- Bottom shell of a forearm-worn drive; it covers the mechanism and steadies a latch rod. 200 a year, used indoors and wiped.
- Datum: knuckle axis x = z = 0, mid-plane y = 0, x toward the fingers; mm.
- Chassis underside: z = 26.2. M2.5 screws rise through it at (−50.2, ±53.7) and (−87, ±60.5).
- Top cover meets it at z = 45.6: 139 wide, front x = −44.3, rear bowed at R245 to x = −106. An inner rebate 1.7 high leaves 0.8 of its wall.
- Already under the chassis: a bracket 41 wide, x = −46.8 to −79, with a lobe to y = 26 at x = −62. A tongue 25.5 wide, top z = 26, leaves forward.
- Latch rod at x = −62: 4.5 wide, underside z = 18.6, sliding 3.5 toward +y, with a collar 12 wide at y = −24 to −26 and a 14 × 3 button at y = −56, whose top, z = 24.7, slides under the floor.
- Arms 30 wide enter beyond |y| = 63.5, rising rearward at 34° from the knuckle.
- Rear socket: 15.3 × 13.5, bottom z = 36.3.

The shell carries little load but has openings on every side. At 200 a year a mould with that many cores would not pay, so it is sintered in PA12 and painted.

- Walls and floor are 1.2 mm. The floor lies against the chassis, and the cover's screws clamp it there through 2.9 mm holes.
- A lip 0.8 mm thick stands 1.5 mm above the seam, with 0.2 mm of play in the cover's rebate, so the shells line up.
- The shell goes on from below after bracket and latch. The floor is therefore open round the bracket, with 0.3 mm to spare at its front, sides and rear, and slotted for the rod, its collar and its wide button.
- A stirrup with 1.2 mm walls hangs under the rod between y = −47 and −43. Without it the rod's long end would hang free.
- The front wall is cut only to z = 26.5, just enough for the tongue. The bracket's opening ends at x = −46.5, which leaves the wall's lower edge 1.3 mm thick over the tongue. Run on to the wall's inner face at x = −45.5, it would take away the inside of the wall's rounded foot and leave that edge 0.3 mm thick; sintered PA12 needs about 0.8 mm.

The model, in CadQuery:

```python
"""Lower housing. Clamped between the cover's screws and the chassis; a stirrup carries the latch's rod"""

import math
import cadquery as cq

RIGHT, LEFT = -1, 1
SIDES = (RIGHT, LEFT)
CLEAR = {2: 2.2, 2.5: 2.7, 3: 3.2, 4: 4.3}
ARM_ANGLE = 146
ARM_Y = 71.5
ARM_T = 6.5
ARM_W = 30
ARM_L = 81.5
COVER_T = 1.5
COVER_Y = ARM_Y - ARM_T
INNER_Y = COVER_Y - COVER_T
GAP = 0.3  # clearance to the bracket, the latch, the arms and the socket
HOUSING_W, HOUSING_FRONT, HOUSING_REAR, HOUSING_BOTTOM, HOUSING_WALL = 139, -44.3, -106, 25, 1.2  # floor and wall
HOUSING_BROW, HOUSING_RIDGE, HOUSING_TAIL = 58.5, (-60.5, 67), (-100.5, 64)
HOUSING_BOW_R, HOUSING_TUCK = 245, 2
BROW_R, RIDGE_R, TAIL_R, BELLY_R, FOOT_R, END_R = 9, 14, 6, 30, 4, 3
SEAM_Z, LIP_H, LIP_T, LIP_PLAY = 45.6, 1.5, 0.8, 0.2
COVER_POSTS = [(x, side * y) for x, y in ((-50.2, 53.7), (-87, 60.5)) for side in SIDES]
CHASSIS_Z, CHASSIS_T = HOUSING_BOTTOM + HOUSING_WALL, 2.5
DECK_Z = CHASSIS_Z + CHASSIS_T
STANDOFF_L = 6
BOARD_T = 1.6
BOARD_Z = DECK_Z + STANDOFF_L
BOARD_TOP = BOARD_Z + BOARD_T
JACK_SIZE = (17.8, 15.3, 13.5)
JACK_DEPTH = 12
TONGUE_W = 25.5
BRACKET_FRONT = -46.8
BRACKET_REAR = -79
BRACKET_W = 41
BRACKET_LOBE_W = 12
BRACKET_LOBE_Y = 26
LATCH_X = -62
LATCH_Z = 18.6
LATCH_TRAVEL = 3.5
COLLAR_SIZE = (12, 2, 5)
ROD_W, BUTTON_Y, BUTTON_SIZE, STIRRUP_Y = 4.5, -56, (14, 3, 14), (-47, -43)


def polar(radius, angle):
    return radius * math.cos(math.radians(angle)), radius * math.sin(math.radians(angle))


def block(x0, x1, y0, y1, z0, z1):
    return cq.Workplane("XY").box(x1 - x0, y1 - y0, z1 - z0, centered=False).translate((x0, y0, z0))


def nearest(face, point):
    return min(face.Vertices(), key=lambda v: (v.Center() - point).Length)


def rounded(corners):
    """A polygon through (x, z, corner radius)."""
    face = cq.Face.makeFromWires(cq.Wire.makePolygon([cq.Vector(x, 0, z) for x, z, _ in corners], close=True))
    for x, z, radius in corners:
        if radius:
            face = face.fillet2D(radius, [nearest(face, cq.Vector(x, 0, z))])
    return face.outerWire()


def housing_form(wall=0):
    """The outside of the housing, or the room that lies wall inside it."""
    centre, far = HOUSING_REAR + HOUSING_BOW_R, HOUSING_REAR - 10
    fall = (HOUSING_RIDGE[1] - HOUSING_TAIL[1]) / (HOUSING_RIDGE[0] - HOUSING_TAIL[0])
    lean = (HOUSING_TAIL[0] - HOUSING_REAR) / (HOUSING_TAIL[1] - SEAM_Z)
    profile = rounded([(far, HOUSING_BOTTOM, 0), (HOUSING_FRONT, HOUSING_BOTTOM, FOOT_R), (HOUSING_FRONT, HOUSING_BROW, BROW_R), (*HOUSING_RIDGE, RIDGE_R),
                       (far, HOUSING_RIDGE[1] - fall * (HOUSING_RIDGE[0] - far), 0)])
    if wall:
        profile = profile.offset2D(-wall)[0]
    width = HOUSING_W - 2 * wall
    form = cq.Workplane("XZ").add(profile).toPending().extrude(width).translate((0, width / 2, 0))

    bow_r = centre + HOUSING_BOW_R - wall
    bow = rounded([(centre, 0, 0), (bow_r - 2 * HOUSING_TUCK, 0, 0), (bow_r, SEAM_Z, BELLY_R), (bow_r - lean * SEAM_Z, 2 * SEAM_Z, 0), (centre, 2 * SEAM_Z, 0)])
    form = form.intersect(cq.Workplane("XZ").add(bow).toPending().revolve(360, (centre, 0, 0), (centre, 1, 0)))

    for level, radius in ((-1, TAIL_R), (0, FOOT_R)):
        rear = [e for e in form.edges().vals()
                if abs(e.positionAt(0.5).y) < 1 and e.positionAt(0.5).x < HOUSING_TAIL[0] + 2 * HOUSING_WALL]
        rear.sort(key=lambda e: e.positionAt(0.5).z)
        form = form.newObject([rear[level]]).fillet(radius - wall)
    return form.faces("<Y or >Y").edges().fillet(END_R - wall)


def housing_openings(body):
    """Both arms lie in the housing's ends, and the socket in its rear wall."""
    slot_w = ARM_W + 2 * GAP
    for side in SIDES:
        arm = (
            cq.Workplane("XZ", origin=(0, side * (INNER_Y - GAP), 0))
            .center(*polar(ARM_L / 2, ARM_ANGLE))
            .slot2D(ARM_L + slot_w, slot_w, ARM_ANGLE)
            .extrude(-side * ARM_W)
        )
        body = body.cut(arm)
    return body.cut(block(HOUSING_REAR - 1, HOUSING_REAR + JACK_DEPTH, -JACK_SIZE[1] / 2 - GAP, JACK_SIZE[1] / 2 + GAP, BOARD_TOP - GAP, BOARD_TOP + JACK_SIZE[2] + GAP))


def slab(z0, z1):
    return block(2 * HOUSING_REAR, 0, -HOUSING_W, HOUSING_W, z0, z1)


tray = housing_form().intersect(slab(0, SEAM_Z)).cut(housing_form(HOUSING_WALL))
lip = housing_form(LIP_T + LIP_PLAY).cut(housing_form(2 * LIP_T + LIP_PLAY)).intersect(slab(SEAM_Z - LIP_H, SEAM_Z + LIP_H))
tray = tray.union(lip)
tray = tray.cut(cq.Workplane("XY").pushPoints(COVER_POSTS).circle((CLEAR[2.5] + 0.2) / 2).extrude(CHASSIS_Z + 1))
tray = tray.cut(block(BRACKET_REAR - GAP, BRACKET_FRONT + GAP, -BRACKET_W / 2 - GAP, BRACKET_W / 2 + GAP, 0, CHASSIS_Z + FOOT_R))
tray = tray.cut(block(BRACKET_REAR, 0, -TONGUE_W / 2 - 0.5, TONGUE_W / 2 + 0.5, 0, CHASSIS_Z + GAP))
rod, stirrup = ROD_W / 2 + GAP, ROD_W / 2 + GAP + HOUSING_WALL
tray = tray.union(block(LATCH_X - stirrup, LATCH_X + stirrup, *STIRRUP_Y, LATCH_Z - GAP - HOUSING_WALL, CHASSIS_Z))
for half, y0, y1 in ((BRACKET_LOBE_W / 2 + 2, -BRACKET_W / 2 - LATCH_TRAVEL - COLLAR_SIZE[1] - GAP, BRACKET_LOBE_Y + GAP), (rod, BUTTON_Y, 0),
                     (BUTTON_SIZE[0] / 2 + GAP, BUTTON_Y - GAP, BUTTON_Y + BUTTON_SIZE[1] + GAP)):
    tray = tray.cut(block(LATCH_X - half, LATCH_X + half, y0, y1, LATCH_Z - GAP, CHASSIS_Z + GAP))

result = housing_openings(tray)
```
